A 151 kg floor-standing transformer rests on two of these, one under each side. Each joins the floor, the case wall and the rubber-mounted core.

Heights are from the floor, widths from the product's upright middle plane, lengths from the part's own middle.
- Floor anchors: M10, 289 mm out, at ±127 mm.
- Case wall: inner face 259 mm out, held by M8 bolts at ±120 mm, 45 and 120 mm high. The base pan's edge shares the lower pair on the inside.
- Core mounts: two rubber pads 40 mm square, undersides 150 mm high, on M10 bolts 224 mm out at ±87.5 mm.
- Load: allow 370 N on each pad, doubled when the unit is lifted by its case.
- Nothing may reach further out than 340 mm.
- Damp floors; 2,000 a year.

Floor, wall and core mounts lie on three planes, and one Z-shaped strip touches all of them: a toe outward on the floor, an upright web against the wall, and a shelf inward at 150 mm. It is laser-cut from S235, folded twice and powder-coated, so there is no weld.

The shelf sets the thickness. A lifted pad brings 740 N at 32 mm from the web. Spread over about 104 mm of shelf, 3 mm steel sees 740 x 32/(104 x 9/6) = 152 MPa, against 235 MPa. At 2 mm it would be about 340 MPa and yield.

The toe ends 305 mm out, 16 mm past the anchors. The 294 mm length leaves 20 mm beyond them at each end. Anchor holes are 12.7 mm, to forgive drilled floors; the others are 9 mm for M8 and 11 mm for M10. The inside bend radius is 3 mm, one thickness.

CAD program (build123d, mm):

```python
"""Foot."""

from build123d import *

SHEET = 1.5
PLATE = 3
CLEAR = {6: 8, 8: 9, 10: 11}  # clearance holes by thread
SIDES = (-1, 1)
CASE_W = 521
CASE_X = CASE_W / 2
FOOT_L = 294
FOOT_TOE = 305
ANCHOR_D, ANCHOR_X, ANCHOR_PITCH = 12.7, 289, 254  # for M10 or 3/8 inch floor anchors
FOOT_H, FOOT_SHELF = 150, 200
FOOT_BOLT_PITCH, FOOT_BOLT_Z = 240, (45, 120)
FOOT_X = CASE_X - SHEET - PLATE / 2
STACK = 115
ISOLATOR_X = 224
ISOLATOR_OUT = 30
ISOLATOR_Y = STACK / 2 + ISOLATOR_OUT
FOOT_LINE = [(FOOT_TOE, PLATE / 2), (FOOT_X, PLATE / 2), (FOOT_X, FOOT_H - PLATE / 2), (FOOT_SHELF, FOOT_H - PLATE / 2)]
X = Vector(1, 0, 0)
Z = Vector(0, 0, 1)
FOOT_BOLTS = [(end * FOOT_BOLT_PITCH / 2, z) for z in FOOT_BOLT_Z for end in SIDES]
FOOT_HOLES = [((FOOT_X, y, z), X, CLEAR[8]) for y, z in FOOT_BOLTS]
FOOT_HOLES += [((ANCHOR_X, end * ANCHOR_PITCH / 2, 0), Z, ANCHOR_D) for end in SIDES]
FOOT_HOLES += [((ISOLATOR_X, end * ISOLATOR_Y, FOOT_H), Z, CLEAR[10]) for end in SIDES]


def facing(point, way):
    return Plane(point, z_dir=way).location


def folded(line, thickness, plane, length):
    """Sheet bent along a middle line, reaching equally far to both sides of the plane."""
    with BuildPart() as sheet:
        with BuildSketch(plane):
            with BuildLine():
                FilletPolyline(*line, radius=1.5 * thickness)
            trace(line_width=thickness)
        extrude(amount=length / 2, both=True)
    return sheet.part


def pierce(holes):
    """Cuts holes through one wall of the piece that is being built."""
    for point, way, d in holes:
        with Locations(facing(point, way)):
            Cylinder(d / 2, 4 * PLATE, mode=Mode.SUBTRACT)


with BuildPart() as foot:
    add(folded(FOOT_LINE, PLATE, Plane.XZ, FOOT_L))
    pierce(FOOT_HOLES)

result = foot.part
```
